A robotic mower's outer shell floats on four rubber mounts and snaps off without tools. Each mount grips one of these posts on the chassis.

- The mount has a spherical hollow of 10 mm, entered from below through a throat of 6.8 mm.
- The chassis boss has a blind hole of 5.94 mm, 13 mm deep, in glass-filled PP. The post must stay in it for good.
- The hollow's centre lies 10 mm above the boss's top.
- If the mower drives against something at full torque, one post may take all of it: 90 N sideways at the hollow's centre.
- Always outdoors, in rain and mud.
- 120,000 a year, four to a mower.

The mount asks for a 10 mm ball, and the throat leaves room for a 6 mm shank. The post reaches 23 mm below the ball's centre: 10 mm free and 13 mm in the boss.

At the boss's top 90 N bends it with 90 × 10 = 900 N mm. A 6 mm shank has 21.2 mm³, so the stress is 42 MPa. Stainless steel 304 has about 205 MPa to its yield and doesn't rust where the rubber rubs it. If the post were moulded with the chassis, a broken one would scrap the chassis.

The shank is 0.06 mm over the hole. That alone won't hold it for good: a plain foot would press only 0.03 mm into the wall of the hole, and PP creeps. So the 8 mm above the chamfer have a diamond knurl, 0.8 mm in pitch at 30°, whose crests bite 0.13 mm into the plastic. It is rolled to 6.2 mm over its crests and 5.9 mm in its valleys. The valleys give what the crests gain, so the boss is stretched hardly more than by a plain foot. A chamfer 0.5 mm wide and 0.8 mm long starts it straight.

A ball on a straight shank suits cold heading: wire is upset in two blows and the knurl is rolled on afterwards, with no turning waste.

The part in FreeCAD (millimetres):

```python
"""Shell post. Its origin is the middle of the ball; the knurled foot is pressed into the chassis."""

import math
import FreeCAD as App
import Part
from FreeCAD import Vector

POST_D = 6
POST_BALL = 10
POST_LONG = 23
POST_FOOT = [(0, -POST_LONG), (POST_D / 2 - 0.5, -POST_LONG), (POST_D / 2, 0.8 - POST_LONG)]
POST_KNURL = (6.2, 5.9, 8)  # above the foot's chamfer: diameter over the crests and in the valleys, length
KNURL_ROUND, KNURL_ROWS = 40, 10  # half diamonds round the foot (an even number) and along it: 0.8 mm pitch at 30 degrees


def outline(points):
    """The closed wire through such corners."""
    return Part.makePolygon(points + points[:1])


def profile(corners):
    """A face to revolve about z, from corners (r, z)."""
    return Part.Face(outline([Vector(r, 0, z) for r, z in corners]))


def knurl(start):
    """A diamond knurl from z = start upward: pyramids with their tips on the crests, which meet in the valleys."""
    crest, valley, long = POST_KNURL

    def corner(i, k):
        r = (crest if (i + k) % 2 and 0 < k < KNURL_ROWS else valley) / 2
        turn = 2 * math.pi * (i % KNURL_ROUND) / KNURL_ROUND
        return Vector(r * math.cos(turn), r * math.sin(turn), start + long * k / KNURL_ROWS)

    faces = [Part.Face(outline([corner(i, k) for i in range(KNURL_ROUND)])) for k in (0, KNURL_ROWS)]
    for k in range(KNURL_ROWS):
        for i in range(KNURL_ROUND):
            a, b, c, d = corner(i, k), corner(i + 1, k), corner(i + 1, k + 1), corner(i, k + 1)
            halves = [[a, b, d], [b, c, d]] if (i + k) % 2 else [[a, b, c], [a, c, d]]
            faces += [Part.Face(outline(half)) for half in halves]
    return Part.Solid(Part.Shell(faces))


ball = Part.makeSphere(POST_BALL / 2)
start, core = POST_FOOT[-1][1], POST_KNURL[1] / 2 - 0.1
low, high = start + 0.1, start + POST_KNURL[2] - 0.1  # the shank is waisted between these, and the knurl fills the waist
shank = profile([*POST_FOOT, (POST_D / 2, low), (core, low), (core, high), (POST_D / 2, high), (POST_D / 2, 0), (0, 0)])
shank = shank.revolve(Vector(0, 0, 0), Vector(0, 0, 1), 360)
post = ball.fuse(shank).fuse(knurl(start)).removeSplitter()

result = post
Part.show(result)
```
